- Last shaft of a cable cutter's gearbox; it drives the toothed rim of the moving blade.
- Datum: rear face of the fixed blade, on the shaft's axis. A guide plate stands 12.3 mm behind it.
- Blade rim: toothed sector, 122 teeth to the full circle, module 1.5, 20°, profile shift -0.3, 12 mm thick, pivot 102.6 mm away. It comes up to 0.45 mm closer under load.
- Bearings: a needle bearing for a 16 mm journal, in the 12.5 mm ahead of the datum; a bronze bush in the guide plate, 7.94 mm long, bored 12 mm before it is pressed in 0.06 mm tight.
- Drive: a carrier 8 mm thick with a hexagonal hole, 13 mm across flats, just ahead of the needle bearing.
- The front end also supports a fixed 5 mm axle that reaches 5.9 mm into it.
- Torque 73 N m rated, 102 N m when the clutch slips. 3,000 a year.

Centre distance and rim leave 14 teeth for the pinion. That few would be undercut, so they get a profile shift of +0.4, which also thickens their roots. The tooth force at the rating is 7 kN, which calls for 16MnCr5: turned, milled, hobbed and carburised, with ground journals.

The pinion is 12.1 mm wide and has 0.1 mm at each side of its slot. Its root circle is 18.45 mm, larger than the 16 mm journal, so the hob runs out freely and the shaft passes through the needle bearing from behind.

The tail is 11.91 mm, because the bush closes by most of its 0.06 mm when pressed. At the front the journal becomes a hexagon 12.92 mm across flats, an easy slide into the carrier, with its end chamfered to find it. A 5.03 mm bore, 7 mm deep, takes the axle's end.

CAD program (FreeCAD, mm):

```python
"""Output shaft. Tail for the bush, pinion, journal for the needle bearing, hexagon for the last carrier.

z = 0 is the pinion's rear face, 12.2 mm behind the fixed blade's rear face; z points to the front.
"""

import FreeCAD as App
import Part
from FreeCAD import Vector
from math import acos, cos, degrees, pi, radians, sin, tan

PRESSURE, BACKLASH = 20, 0.05
COARSE = 1.5
OUTPUT_TEETH = 14
OUTPUT_SHIFT = 0.4
PIN_BORE = 5.03
LEAD = 0.5  # how far the end chamfer cuts in past the flats of the carrier's hexagon
LAST_CARRIER_T = 8
HEX = 13
JOURNAL = 16
TAIL = 11.91
PILOT_L = 7
PLAY = 0.04
BLADE_GAP = 0.1
HOOK_T = 11
SPIGOT = 1.5
RIM_T = 12
SPACER_L = RIM_T + 0.3
GUIDE_T = 7.94


def slope(angle):
    return tan(radians(angle))


def polar(r, angle, z=0):
    return Vector(r * cos(radians(angle)), r * sin(radians(angle)), z)


def teeth(count, module, shift=0, backlash=BACKLASH, addendum=1):
    """An involute gear's outline, with a tooth on +x and its root below the base circle."""
    pitch = module * count / 2
    base, root, tip = pitch * cos(radians(PRESSURE)), pitch + module * (shift - 1.25), pitch + module * (shift + addendum)
    involute = lambda r: tan(acos(base / r)) - acos(base / r)
    half = lambda r: degrees((pi / 2 + 2 * shift * slope(PRESSURE) - backlash / module) / count + involute(pitch) - involute(max(r, base)))
    step = 360 / count
    edges = []
    for k in range(count):
        up, down = ([polar(r, k * step + side * half(r)) for r in (root, base, (base + tip) / 2, tip)] for side in (-1, 1))
        following = polar(root, (k + 1) % count * step - half(root))
        edges += [
            Part.LineSegment(up[0], up[1]).toShape(),
            Part.Arc(up[1], up[2], up[3]).toShape(),
            Part.LineSegment(up[3], down[3]).toShape(),
            Part.Arc(down[3], down[2], down[1]).toShape(),
            Part.LineSegment(down[1], down[0]).toShape(),
            Part.LineSegment(down[0], following).toShape(),
        ]
    return Part.Wire(edges)


def lead_in(d, top, size=LEAD):
    """What a lathe chamfers off the top end of a diameter."""
    corners = [
        Vector(d / 2 + 0.1, 0, top - size - 0.1),
        Vector(d / 2 + 0.1, 0, top + 0.1),
        Vector(d / 2 - size - 0.1, 0, top + 0.1),
    ]
    profile = Part.Face(Part.makePolygon(corners + corners[:1]))
    return profile.revolve(Vector(0, 0, 0), Vector(0, 0, 1), 360)


OUTPUT_W = SPACER_L - 2 * BLADE_GAP
JOURNAL_L = HOOK_T + SPIGOT + 2 * BLADE_GAP
SHAFT_TOP, HEX_LEAD = OUTPUT_W + JOURNAL_L + LAST_CARRIER_T, (JOURNAL - HEX) / 2 + LEAD

pinion = Part.Face(teeth(OUTPUT_TEETH, COARSE, OUTPUT_SHIFT, 2 * BACKLASH)).extrude(Vector(0, 0, OUTPUT_W))
tail = Part.makeCylinder(TAIL / 2, GUIDE_T, Vector(0, 0, -GUIDE_T))
journal = Part.makeCylinder(JOURNAL / 2, OUTPUT_W + JOURNAL_L)
hex_corner = (HEX - 2 * PLAY) / 2 / cos(radians(30))
hex_points = [polar(hex_corner, 30 + 60 * k, SHAFT_TOP) for k in range(6)]
hexagon = Part.Face(Part.makePolygon(hex_points + hex_points[:1])).extrude(Vector(0, 0, -LAST_CARRIER_T))
pin_bore = Part.makeCylinder(PIN_BORE / 2, PILOT_L, Vector(0, 0, SHAFT_TOP - PILOT_L))

shaft = (
    pinion.fuse(tail)
    .fuse(journal)
    .fuse(hexagon)
    .cut(lead_in(JOURNAL, SHAFT_TOP, HEX_LEAD))
    .cut(pin_bore)
    .removeSplitter()
)

result = shaft
Part.show(result)
```
